This pin joins a hydraulic cylinder to the second arm section of a demolition robot, and must be removable on site.

- Fork on the arm: outer faces 152 mm apart. The 35 mm bores run through a 12 mm plate at each outside and through bosses that reach to 21 mm from the middle.
- Cylinder eye: 41 mm wide, bushed for 35 mm, centred. It swings on the pin and needs grease from the pin's end.
- Force: 50 kN, reversing.
- One end is locked by an existing keeper plate, 5 mm thick, screwed to the fork's outer face. Its edge lies 13.5 mm from the pin's axis.
- The other end must stop the pin as it is driven in.
- Grease nipple thread M8 x 1.
- Wet concrete dust. 60 a year.

I check bending first. If only the outer plates carried the pin, 25 kN a side would bend it at about 370 MPa at the grease outlet, before the hole's own stress raising. Mild steel won't last at that, so I use 42CrMo4, turned, hardened through to 45 HRC and ground to 34.94 mm.

A 50 mm head, 8 mm thick, stops the pin with 0.5 mm to spare on the 152 mm fork. The small corner under the head stays outside the bore. At the far end a flat 5.5 mm wide takes the 5 mm keeper. It stops the pin from turning and from sliding out, and 5.5 mm of bar remains beyond it, 4.5 mm of that at full diameter.

Grease enters at the head through a 7 mm drilling and leaves by a 4 mm cross hole, 13 mm from the middle and so inside the eye. Both ends are chamfered for driving.

The model, in FreeCAD:

```python
"""Headed pin. z = 0 is the fork's outer face at the keeper, 76 mm from the fork's middle; the head lies toward +Z."""

import math
import FreeCAD as App
import Part
from FreeCAD import Vector

PLATE = 10
HEAVY = 12
LEAD_IN, FLAT_R = 1, 0.5
PIVOT, PIN_PLAY = 35, 0.06  # H7 bores; the play comes off the pin
PIN_TAIL = 11  # how far a pin stands out at its keeper
PIN_HEAD = (50, 8)
KEEPER_BITE = 4
KEEPER_SLOT = 5.5
GREASE_OUTLET = 13
FORK_GAP = 4
FORE_IN = 40
MIDDLE_IN = FORE_IN + PLATE + FORK_GAP

X = Vector(1, 0, 0)
Z = Vector(0, 0, 1)


def tan(angle):
    return math.tan(math.radians(angle))


def turned(*profile):
    """Revolves (diameter, z) corners about Z."""
    points = [Vector(d / 2, 0, z) for d, z in profile]
    return Part.Face(Part.makePolygon(points + points[:1])).revolve(Vector(0, 0, 0), Z, 360)


def drilled(shape, d, at, way, depth):
    """A blind hole with its drill point."""
    shape = shape.cut(Part.makeCylinder(d / 2, depth, at, way))
    return shape.cut(Part.makeCone(d / 2, 0, d / 2 / tan(59), at + way * depth, way))


def milled_flat(shape, x, z0, z1, radius=FLAT_R):
    """A flat across a hardened bar, from x outward, with round corners."""
    cutter = Part.makeBox(30, 60, z1 - z0, Vector(x, -30, z0))
    corners = [e for e in cutter.Edges if abs(e.Length - 60) < 1e-6]
    return shape.cut(cutter.makeFillet(radius, corners))


def greaseway(shape, end, way, outlet, toward=X):
    """From a nipple's M8 x 1 thread in a pin's end to its cross hole."""
    shape = drilled(shape, 7, Vector(0, 0, end), way, abs(end - outlet) + 4)
    shape = shape.cut(Part.makeCylinder(8 / 2, 10, Vector(0, 0, end), way))
    return shape.cut(Part.makeCylinder(4 / 2, PIVOT, Vector(0, 0, outlet), toward))


def pin(d, half, out, head):
    """For a fork whose outer faces lie `half` from its middle. The keeper's slot faces X and ends at z = 0.
    Grease goes in at the far end and leaves toward X."""
    size, nose = d - PIN_PLAY, 2 * half + out
    piece = turned((0, -PIN_TAIL), (size - 2 * LEAD_IN, -PIN_TAIL), (size, LEAD_IN - PIN_TAIL),
                   (size, 2 * half - FLAT_R), (size + 2 * FLAT_R, 2 * half), (head, 2 * half),
                   (head, nose - 2), (head - 4, nose), (0, nose))
    piece = milled_flat(piece, d / 2 - KEEPER_BITE - FLAT_R, -KEEPER_SLOT, 0)
    return greaseway(piece, nose, -Z, half + GREASE_OUTLET)


d, half = PIVOT, MIDDLE_IN + PLATE + HEAVY

result = pin(d, half + FLAT_R / 2, PIN_HEAD[1], head=PIN_HEAD[0])
Part.show(result)
```
